The lower cover of a store robot is also its bumper: it floats, and moves inward when it touches a foot. Design the front half. Positions are from the middle between the drive wheels, with left and right as seen from the front; heights are from the floor.

- It spans heights of 27 to 225 mm and ends 65 mm behind the middle, where it is screwed to the rear half.
- At the top it must lead all that stands above by 8 mm. That is a body 275 mm to each side and 285 mm ahead, with 45 mm corners, and on the right a mast face at 303 mm, which begins 75 mm ahead of the middle and runs back past the seam.
- Inside, at a height of 188 mm, touch sensors 50 mm long reach 285 mm ahead, centred 105 mm to each side, and 272 mm to each side, centred 170 mm ahead.
- Front castors, 172.5 mm to each side and 185 mm ahead, sweep a radius of 80 mm.
- A removable hatch, 410 x 122 mm, is centred in front at a height of 96 mm.
- 150 a year; daily knocks from trolleys.

A tough shell over half a metre wide, at 150 a year, points to vacuum forming: one tool, no steel mould. ABS takes knocks and can be cemented, so brackets bond to its inside without marks. The wall is 4 mm.

The walls lean out by 7 mm over their height, about 2 degrees, which frees them from the tool and puts the rim farthest out, where it should touch first. The broad faces bow at a radius of 4 m. Inside, the touch sensors are cleared by only about 0.4 mm at the closest, so little travel is lost. On the right a bulge carries the mast's line down and tucks in near the floor.

The lower edge turns in with a 20 mm radius and leaves a stiffening rim up to 22 mm wide. Below the hatch 412 mm of this rim is cut away, and the opening runs out at the bottom; there only the 67 mm of wall above the hatch, and the hatch itself, join the two corners. Routing then opens the underside, with 86 mm radii round the castors, and cuts the hatch opening with 1.2 mm of gap. Four 4.5 mm holes, 9 mm from the seam line, take the screws to the rear half.

CAD program (build123d, mm):

```python
"""Front skirt."""

import math
from functools import cache
from build123d import *

SKIRT_WALL = 4
CLEAR = {2: 2.4, 2.5: 2.9, 3: 3.4, 4: 4.5, 5: 5.5, 6: 6.6, 8: 9}
BOW, SEAM = 4000, 2  # radius of the bowed faces; twice the gap between the skirt's halves
SKIRT_Z = 27
GAP_Z = 225
BAND_Z = 254
BAND_PLAN = (275, -285, 292, 45, 45)
SKIRT_LEAD = 8  # the skirt is the bumper: its rim stands so far proud of body and mast, all round
SKIRT_ROWS = [(z, 0, *(v + math.copysign(proud, v) for v in BAND_PLAN)) for z, proud in ((SKIRT_Z, 1), (GAP_Z, SKIRT_LEAD))]
BLISTER_Z, BLISTER_TUCK = (50, 120), 39
TUCK = 20
SKIRT_RIM = 22
SPLIT_Y = 65
HATCH_W, HATCH_Z, HATCH_GAP, HATCH_SCREW = 410, (35, 157), 1.2, (194, 38)
CORNER_CUT = (100, 215, 40)
SEAM_SCREW_Y = SPLIT_Y - 9
SKIRT_LUG_Z = (108, 172)
DOCK_WINDOW, DOCK_Z = (92, 44), 105
MAST_X = (112, 303)
MAST_Y = 45
MAST_HALF = 120
MAST_R = (45, 25)
MAST_DRAFT = 2
BRACKET_X = 160
HOUSING_X = 185
BRACKET_T = HOUSING_X - BRACKET_X
BRACKET_MID = BRACKET_X + BRACKET_T / 2
CASTORS = {"Front": (100, 30, 125, 30, 56), "Rear": (75, 25, 103, 28, 48)}  # wheel, its width, height, trail, crown
FRONT_CASTOR = (BRACKET_MID, -185)
UP = (0, 0, 1)


def sin(a):
    return math.sin(math.radians(a))


def cos(a):
    return math.cos(math.radians(a))


def tan(a):
    return math.tan(math.radians(a))


def grid(w, h, at=(0, 0)):
    """The corners of a w x h pattern; two points if one size is nought."""
    return [(at[0] + x, at[1] + y) for x in sorted({-w / 2, w / 2}) for y in sorted({-h / 2, h / 2})]


def both_sides(points):
    return [(s * x, y) for s in (-1, 1) for x, y in points]


def block(x, y, z):
    """A box between two values on each axis."""
    return Solid.make_box(x[1] - x[0], y[1] - y[0], z[1] - z[0], Plane(origin=(x[0], y[0], z[0])))


def rod(d, z0, z1, at=(0, 0)):
    return Solid.make_cylinder(d / 2, z1 - z0, Plane(origin=(*at, z0)))


def drill(plane, points, d, depth):
    """Holes into the open part, from the plane inward."""
    add([plane.location * rod(d, -depth, 0, p) for p in points], mode=Mode.SUBTRACT)


def outline(points):
    """A face from corners (x, y) or (x, y, radius)."""
    edges, ends = [], []
    for a, b, c in zip(points[-1:] + points[:-1], points, points[1:] + points[:1]):
        r, a, b, c = b[2] if len(b) > 2 else 0, Vector(*a[:2]), Vector(*b[:2]), Vector(*c[:2])
        u, v = (a - b).normalized(), (c - b).normalized()
        half = u.get_angle(v) / 2
        ends.append((b + u * r / tan(half), b + v * r / tan(half)))
        edges.append([Edge.make_three_point_arc(ends[-1][0], b + (u + v).normalized() * (r / sin(half) - r), ends[-1][1])] if r else [])
    for k, (here, there) in enumerate(zip(ends, ends[1:] + ends[:1])):
        if (here[1] - there[0]).length > 1e-6:
            edges[k].append(Edge.make_line(here[1], there[0]))
    face = Face(Wire([e for some in edges for e in some]))
    return face if face.normal_at().Z > 0 else -face


def plan(half, front, rear, r_front, r_rear, inset=0):
    """The body seen from above: four bowed faces and four round corners."""
    half, long, mid, big = half - inset, (rear - front) / 2 - inset, (front + rear) / 2, BOW - inset
    side, nose, corner = Vector(half - big, 0), Vector(0, long - big), {}
    way = (nose - side).normalized()
    for j, r in ((-1, r_front - inset), (1, r_rear - inset)):
        hub = (side + nose) / 2 + Vector(-way.Y, way.X) * math.sqrt((big - r) ** 2 - (nose - side).length ** 2 / 4)
        a, b = (hub - nose).normalized(), (hub - side).normalized()
        for i in (-1, 1):
            corner[i, j] = [(i * p.X, mid + j * p.Y) for p in (hub + a * r, hub + (a + b).normalized() * r, hub + b * r)]
    points = [*corner[1, -1], (half, mid), *corner[1, 1][::-1], (0, mid + long), *corner[-1, 1], (-half, mid), *corner[-1, -1][::-1], (0, mid - long), corner[1, -1][0]]
    return Wire([Edge.make_three_point_arc(*points[k:k + 3]) for k in range(0, 16, 2)])


def section(z, tilt, *row, inset=0):
    return Pos(0, 0, z) * Rot(-tilt, 0, 0) * plan(*row, inset)


def carried_on(a, b, z):
    """The row at height z on the straight line through two rows."""
    return tuple(u + (v - u) * (z - a[0]) / (b[0] - a[0]) for u, v in zip(a, b))


@cache
def skirt_skin(inset=0, top=GAP_Z):
    """The skirt as one solid, with the blister in which the mast's line runs on to the floor."""
    tub = Solid.make_loft([section(*carried_on(*SKIRT_ROWS, z), inset=inset) for z in (SKIRT_Z + inset, top)], True)
    tub = tub.fillet(TUCK - inset, tub.edges().group_by(Axis.Z)[0])
    wires = []
    for z, tuck in ((BLISTER_Z[0] + inset / 4, BLISTER_TUCK), (BLISTER_Z[1] + inset / 4, 0), (top, 0)):
        back = inset + (GAP_Z - z) * tan(MAST_DRAFT)
        x, y, r = (size + SKIRT_LEAD for size in (MAST_X[1] - back - tuck, MAST_HALF - back, MAST_R[1] - inset))
        wires.append(Pos(0, MAST_Y, z) * outline([(180, -y, r), (x, -y, r), (x, y, r), (180, y, r)]).outer_wire())
    return tub.fuse(Solid.make_loft(wires, True))


def touch(skin, start, way, x_dir=(1, 0, 0)):
    """The tangent plane where a ray from outside meets a skin."""
    point, normal = min(skin.find_intersection_points(Axis(start, way)), key=lambda hit: (hit[0] - Vector(start)).length)
    normal = normal if normal.dot(Vector(way)) < 0 else -normal
    return Plane(point, Vector(x_dir) - normal * normal.dot(Vector(x_dir)), normal)


SEAM_SEATS = [touch(skirt_skin(), (s * 400, SEAM_SCREW_Y, z), (-s, 0, 0), (0, 1, 0)) for s, z in zip((-1, 1), SKIRT_LUG_Z)]
FRONT = Plane.XZ
BEHIND = Plane((0, 0, 0), (-1, 0, 0), (0, 1, 0))


def rounded(w, h, r, at=(0, 0)):
    return outline([(at[0] + x, at[1] + y, r) for x, y in ((-w / 2, -h / 2), (w / 2, -h / 2), (w / 2, h / 2), (-w / 2, h / 2))])


def belly_openings(way):
    """All of the skirt's underside but a rim; in front also the room in which the castors swing, and the rim below the hatch."""
    wheel, _, _, trail, _ = CASTORS["Front"]
    castors = [Pos(*at) * Face(Wire.make_circle(trail + wheel / 2 + 6)) for at in both_sides([FRONT_CASTOR])]
    return [Face(plan(*SKIRT_ROWS[0][2:], SKIRT_RIM)), *[*castors, rounded(HATCH_W + 2 * HATCH_GAP, 70, 8, (0, -265))] * (way < 0)]


CORNER_SLOPE = Plane((0, CORNER_CUT[1], SKIRT_Z), (-1, 0, 0), (0, sin(CORNER_CUT[2]), -cos(CORNER_CUT[2])))


def corner_cuts():
    return [CORNER_SLOPE * rounded(190, 130, 0, (s * (CORNER_CUT[0] + 95), 55)) for s in (-1, 1)]


def hatch_opening():
    return rounded(HATCH_W + 2 * HATCH_GAP, HATCH_Z[1] - HATCH_Z[0] + 2 * HATCH_GAP, 3.3, (0, sum(HATCH_Z) / 2))


def dock_window():
    return rounded(*DOCK_WINDOW, 8, (0, DOCK_Z))


way = -1

with BuildPart() as skirt:
    add(skirt_skin())
    add(skirt_skin(SKIRT_WALL, GAP_Z + 5), mode=Mode.SUBTRACT)
    add(block((-320, 320), sorted((SPLIT_Y + way * SEAM / 4, way * 320)), (0, BAND_Z)), mode=Mode.INTERSECT)
    for opening in belly_openings(way):
        extrude(opening, SKIRT_Z + TUCK, UP, mode=Mode.SUBTRACT)
    if way < 0:
        extrude(FRONT.offset(258) * hatch_opening(), 40, mode=Mode.SUBTRACT)
        for seat in SEAM_SEATS:
            drill(seat.offset(1), grid(0, 2 * HATCH_SCREW[1]), CLEAR[4], 2 * SKIRT_WALL)
    else:
        extrude(corner_cuts(), 60, mode=Mode.SUBTRACT)
        extrude(BEHIND.offset(270) * dock_window(), 40, mode=Mode.SUBTRACT)

result = skirt.part
```
